Carries the drive from a worm reducer to the chain sprocket of a roller deck. From the reducer's middle, its hollow shaft reaches 56 mm to each side, with a 25 mm bore and a keyway for an 8 x 7 key. The sprocket has the same bore and keyway and a hub 28 mm long and 41 mm across; its outer face must stand at 98.6 mm and its chain runs at 95 mm. A steel web at 123 mm limits the room on that side. Torque is 55 N m rated and 100 N m at peak, when the chain pulls sideways with 3.5 kN. Both hubs must be held endways and come off for service. One for each car, 25 a year.

At peak the chain pulls 39 mm outside the reducer, so 3.5 kN gives 137 N m. On 25 mm that is 89 MPa in bending, with 33 MPa of torsion, which C45 bears without hardening.

The shaft is turned from both ends. A 34 mm collar, 14.6 mm long, fills the space between hollow shaft and sprocket and sets the chain line. Each end is tapped M8, 20 mm deep, for a screw and washer that draw the hubs against the collar. The shaft stops 0.5 mm short of both hub faces, so the washers press on the hubs and not on the shaft.

Two keyways 8 wide and 4 deep are milled in line: 50 mm long in the reducer and 20 mm in the sprocket. The short one has 12 mm of straight flank, and its key stands only 3 mm out into the sprocket. There it bears 8,000 / (12 x 3) = 222 MPa at 100 N m. Shaft, key and sprocket are all of C45, which yields only above 300 MPa even when normalised, so they bear it.

The part in FreeCAD (millimetres):

```python
"""Deck shaft."""

import FreeCAD as App
import Part
from FreeCAD import Vector

PITCH = {3: 0.5, 4: 0.7, 5: 0.8, 6: 1, 8: 1.25, 10: 1.5, 12: 1.75, 14: 2}
WEB_Y = 460  # the webs' inner faces
ROLLER_SHIM_T = 2
ROLLER_Y = ROLLER_SHIM_T / 2  # the rollers lie half a shim off the middle between the webs
ROLLER_AXLE_END = WEB_Y - ROLLER_Y
ROLLER_END = ROLLER_AXLE_END - 5
TOOTH_W = 7.2
ROWS = (23, 43)  # outer and inner row of teeth, from the roller's end
ROW_Y = [ROLLER_Y + ROLLER_END - row for row in ROWS]
WORM_FACE = 53
WORM_SHAFT = 56
SADDLE_DEEP = 70
DRIVE_Y = WEB_Y - SADDLE_DEEP - WORM_FACE
DECK_BORE, DECK_COLLAR_D = 25, 34
DECK_SHAFT_D = DECK_BORE - 0.02
DECK_KEY_W = 8
DECK_KEY_H = 7
DECK_KEY_DEEP = 4
MOTOR_SPROCKET_L = 28
SPROCKET_FACE = ROW_Y[0] + TOOTH_W / 2 - DRIVE_Y  # from the reducer's middle
DECK_SHOULDER = SPROCKET_FACE - MOTOR_SPROCKET_L
DECK_KEYS = [(0, 50), (SPROCKET_FACE - MOTOR_SPROCKET_L / 2, 20)]  # middle and length


def pilot_depth(d, depth):
    return depth + 3 * PITCH[d]


def tapped_hole(d, depth):
    """A blind tapped hole down from z = 0, with its pilot."""
    core, floor = (d - PITCH[d]) / 2, pilot_depth(d, depth)
    thread = Part.makeCylinder(d / 2, depth, Vector(0, 0, -depth))
    pilot = Part.makeCylinder(core, floor - depth, Vector(0, 0, -floor))
    tip = Part.makeCone(0, core, 0.6 * core, Vector(0, 0, -floor - 0.6 * core))
    return thread.multiFuse([pilot, tip])


def keyway(x, z, length):
    """A round-ended keyway along z, up from its floor at x."""
    r = DECK_KEY_W / 2
    low, high = z - length / 2 + r, z + length / 2 - r
    a, b = Vector(x, -r, low), Vector(x, r, low)
    c, d = Vector(x, r, high), Vector(x, -r, high)
    outline = Part.Wire([
        Part.Arc(a, Vector(x, 0, low - r), b).toShape(),
        Part.LineSegment(b, c).toShape(),
        Part.Arc(c, Vector(x, 0, high + r), d).toShape(),
        Part.LineSegment(d, a).toShape(),
    ])
    return Part.Face(outline).extrude(Vector(DECK_KEY_H, 0, 0))


BORE_CHAMFER = 1
DECK_THREAD = 20
DECK_SHAFT_ENDS = (0.5 - WORM_SHAFT, SPROCKET_FACE - 0.5)
DECK_KEYWAY_FLOOR = DECK_BORE / 2 - DECK_KEY_DEEP

low, high = DECK_SHAFT_ENDS
shaft = Part.makeCylinder(DECK_SHAFT_D / 2, high - low, Vector(0, 0, low))
shaft = shaft.makeChamfer(BORE_CHAMFER, [e for e in shaft.Edges if isinstance(e.Curve, Part.Circle)])
collar = Part.makeCylinder(DECK_COLLAR_D / 2, DECK_SHOULDER - WORM_SHAFT, Vector(0, 0, WORM_SHAFT))
shaft = shaft.fuse(collar).removeSplitter()
for z, length in DECK_KEYS:
    shaft = shaft.cut(keyway(DECK_KEYWAY_FLOOR, z, length))
for z, turn in ((low, 180), (high, 0)):
    place = App.Placement(Vector(0, 0, z), App.Rotation(Vector(1, 0, 0), turn))
    shaft = shaft.cut(tapped_hole(8, DECK_THREAD).transformed(place.toMatrix()))

result = shaft.removeSplitter()
Part.show(result)
```
